- Covers the turning hook at the top of a sewing machine's post. Leather slides over it; the operator tips it aside by 90 degrees to change the bobbin.
- Datum: hook axis and bed's face; x away from the needle, y rearward, millimetres.
- Hook: 33.1 across, 5,000 rpm; under the cap, parts above it reach 176.
- Needle plate: ends at x -10.7, with its top at 180, level with the cap's.
- Post: a shoulder 38 wide at height 120; above it a neck 33.8 wide, up to 139.
- Hinge: a 4 mm shoulder screw along y at x 33.5, height 116. Its 4 mm shoulder starts at y -2, runs forward and also holds a 0.5 mm wave washer.
- Stop when open: an upright face at x 37.5, just below the hinge's height.
- Above height 160 the post must stay within 45 mm in depth.
- It must stay shut and open without a catch.
- 2,000 a year.

Leather is drawn over this cap while a hook spins close under it, so it must be thin, smooth and stiff. I make it a steel shell with a 1.4 mm wall, polished and nickel-plated.

It is 37.2 mm wide. Inside, that leaves 0.65 mm beside the hook and 0.3 mm beside the post's neck. The roof clears the parts over the hook by 2.6 mm. Toward the needle the shell is open and ends 0.4 mm from the needle plate. Its other top edges are rounded to 8 mm for the leather.

The hinge lug, 3.4 mm thick, leaves 0.6 mm of the screw's shoulder for the wave washer. It hangs below the rim, so the screw can be reached with the cap shut.

Shut, nearly all of the cap lies on the needle's side of the hinge; open, it lies beyond it. Its own weight holds it both ways.

Investment casting forms shell and lug in one piece. A pressed shell would need a drawing die and a lug welded in.

CAD program (CadQuery, mm):

```python
"""Hook cap. Tips to the right about its origin to free the bobbin.

The origin lies on the hinge's axis: x 33.5, y 0, height 116 from the brief's datum.
CAP_SEAM and CAP_HINGE count x from the bed's left end, which is 123 mm to the left of the hook's axis.
"""

import cadquery as cq

POST_TOP = 180
CAP_BOTTOM = 120
CAP_SEAM = 112.5
CAP_HINGE, CAP_HALF, CAP_SKIN, CAP_TAPER, CAP_LUG, CAP_LUG_Y = (156.5, 116), 18.6, 1.4, 2.5, 3.7, (-5.4, -2)  # the hook cap


def round_nose(u0, u1, half, z):
    """Square at u0, half round at u1."""
    return (
        cq.Workplane("XY", origin=(0, 0, z))
        .moveTo(u1 - half, half)
        .lineTo(u0, half)
        .lineTo(u0, -half)
        .lineTo(u1 - half, -half)
        .threePointArc((u1, 0), (u1 - half, half))
        .close()
    )


def swept_nose(back, radius, half):
    """Flat at front and rear; its half round right side follows a line of (x, z) with round bends."""
    right, foot = back[0]
    path = cq.Wire.makePolygon([cq.Vector(x, 0, z) for x, z in back]).fillet(radius)
    return round_nose(right - 80, right, half, foot).sweep(path, normal=(0, 0, 1), transition="transformed")


left, foot, top = CAP_SEAM + 0.2 - CAP_HINGE[0], CAP_BOTTOM - CAP_HINGE[1], POST_TOP - CAP_HINGE[1]


def dome(wall):
    back = 5 - wall
    envelope = cq.Workplane("XY", origin=(left, -20, foot)).box(10 - left, 40, top - foot, centered=False)
    return (
        swept_nose([(back, foot), (back - CAP_TAPER, top - 14), (back - CAP_TAPER - 6, top - wall)], 10, CAP_HALF - wall)
        .intersect(envelope)
        .faces(">Z")
        .edges("not <X")
        .fillet(8 - wall)
    )


lug = (
    cq.Workplane("XZ", origin=(0, CAP_LUG_Y[1], 0))
    .polyline([(-3.5, -3.5), (CAP_LUG, -3.5), (CAP_LUG, 12), (0, 12), (-3.5, 4)])
    .close()
    .extrude(CAP_LUG_Y[1] - CAP_LUG_Y[0])
    .edges("|Y")
    .edges("<Z")
    .fillet(3.4)
)
bore = cq.Workplane("XZ").circle(4 / 2).extrude(6)

result = dome(0).cut(dome(CAP_SKIN)).union(lug).cut(bore)
```
